Inside each hollow parcel locker door, the latch's bolt needs something solid to hold on to. The datum is the inner face of the door's back sheet, under the middle of the bolt.
- The bolt is 12 x 12 mm and drops straight down. Its locking face is 6.5 mm from the datum, toward the street. Its tip ends 7 mm below the top of this part.
- The door's front sheet is 32.0 mm from the datum, and its edge wall 38.5 mm to the side. The bend between them has a 4 mm inside radius.
- The latch reaches in through a 30 x 36 mm window in the back sheet, centred over the datum. The window's lower edge is level with the top of this part.
- The door can sit up to 2 mm out of place sideways.
- Someone pulling at the door loads the bolt with 1 kN.

540 a year, outdoors but inside a closed door.

The pull should spread into the whole door and not just its thin back sheet. I make the strike a flat rib across the hollow, 60.5 x 32 mm, which touches front, edge and back and can be welded to all three.

The bolt drops through an 18 x 15 mm slot, with 3 mm of sideways play each way. Between slot and back sheet a 6 mm bar takes the load, 0.5 mm from the bolt's locking face. As a simple beam over 18 mm it sees 3.0 N m on 28.6 mm³, about 105 MPa, and the back sheet supports it as well. Welding softens the bar to a yield of about 65 MPa, but its ends are one with the rib. To give way it must yield at both ends and in the middle, at 1.5 N m each; on a plastic modulus of 42.8 mm³ that takes only 35 MPa, so it holds.

At 4.76 mm thick the part lets the bolt's tip come out 2 mm below it, so the bolt bears on the full thickness. One corner has a 5 mm radius to clear the door's bend.

The material is aluminium 5052, so it welds to the door. It is laser cut flat and coated with the door.

The model, in CadQuery:

```python
"""Door strike. A rib under the window in the door's back sheet, welded to the front sheet, edge wall and back sheet; the bolt drops through it. Its origin lies on the back sheet's inner face, under the middle of the bolt; its top is at z = 0, and the street lies toward -y"""

import cadquery as cq

THIN = 1.52
PLATE = 4.76
MODULE_W = 636
LOCKER_R = 4
DOOR_DEEP = 35
LATCH_X = 278
LATCH_BOLT = 12
LATCH_PLAY = 3
STRIKE_REACH = 22
STRIKE_BAR = 6

edge, face, deep = MODULE_W / 2 - THIN - LATCH_X, 2 * THIN - DOOR_DEEP, LATCH_BOLT + LATCH_PLAY
strike = (
    cq.Workplane("XY", origin=(-STRIKE_REACH, face, -PLATE))
    .box(edge + STRIKE_REACH, -face, PLATE, centered=False)
    .edges("|Z and <X").fillet(3)
    .edges("|Z and >X and <Y").fillet(LOCKER_R + 1)
    .edges("|Z and >X and >Y").fillet(1)
)
window = (
    cq.Workplane("XY", origin=(0, -STRIKE_BAR - deep / 2, 0))
    .rect(LATCH_BOLT + 2 * LATCH_PLAY, deep)
    .extrude(-PLATE)
    .edges("|Z").fillet(1)
)

result = strike.cut(window)
```
